A sealed high voltage switch tube needs its rating and serial number where a fitter can read them from one side.

- Surface: the bare copper barrel of the tube, 138 mm in diameter. It runs straight for 40 mm from a brazed seam at one end to a bend at the other.
- Stay at least 5 mm clear of the seam and of the bend.
- The label goes on after the furnace work, and must stay on through years of indoor service and wiping.
- The breaker leaves 155 mm of diameter for the tube.
- 6,000 a year.

Between seam and bend, less the margins, 30 mm of width is usable; the label takes 25 mm. Its length of 58 mm wraps 58 / 69 rad = 48° of the barrel, so all of it can be read from one side.

Polyester film lies flat on a single curve and stands wiping. At 0.25 mm thick it adds almost nothing to the diameter. It is self-adhesive, cut on a steel-rule die and rolled on. The corners are rounded 1 mm, because a sharp corner is the first to lift when the barrel is wiped.

CAD program (FreeCAD, mm):

```python
"""Label."""

from math import degrees
import FreeCAD as App
import Part
from FreeCAD import Vector

CHAMBER_D = 138
LABEL_W = 25
LABEL_L = 58
LABEL_T = 0.25
LABEL_R = 1
LABEL_ARC = degrees(2 * LABEL_L / (CHAMBER_D + LABEL_T))

r_in = CHAMBER_D / 2
r_out = r_in + LABEL_T
profile = Part.Face(Part.makePolygon([
    Vector(r_in, 0, -LABEL_W / 2),
    Vector(r_in, 0, LABEL_W / 2),
    Vector(r_out, 0, LABEL_W / 2),
    Vector(r_out, 0, -LABEL_W / 2),
    Vector(r_in, 0, -LABEL_W / 2),
]))
label = profile.revolve(Vector(0, 0, 0), Vector(0, 0, 1), LABEL_ARC)

# Round the four corners, whose edges run through the thickness
corners = [e for e in label.Edges if abs(e.Length - LABEL_T) < 1e-5]
label = label.makeFillet(LABEL_R, corners)

result = label
Part.show(result)
```
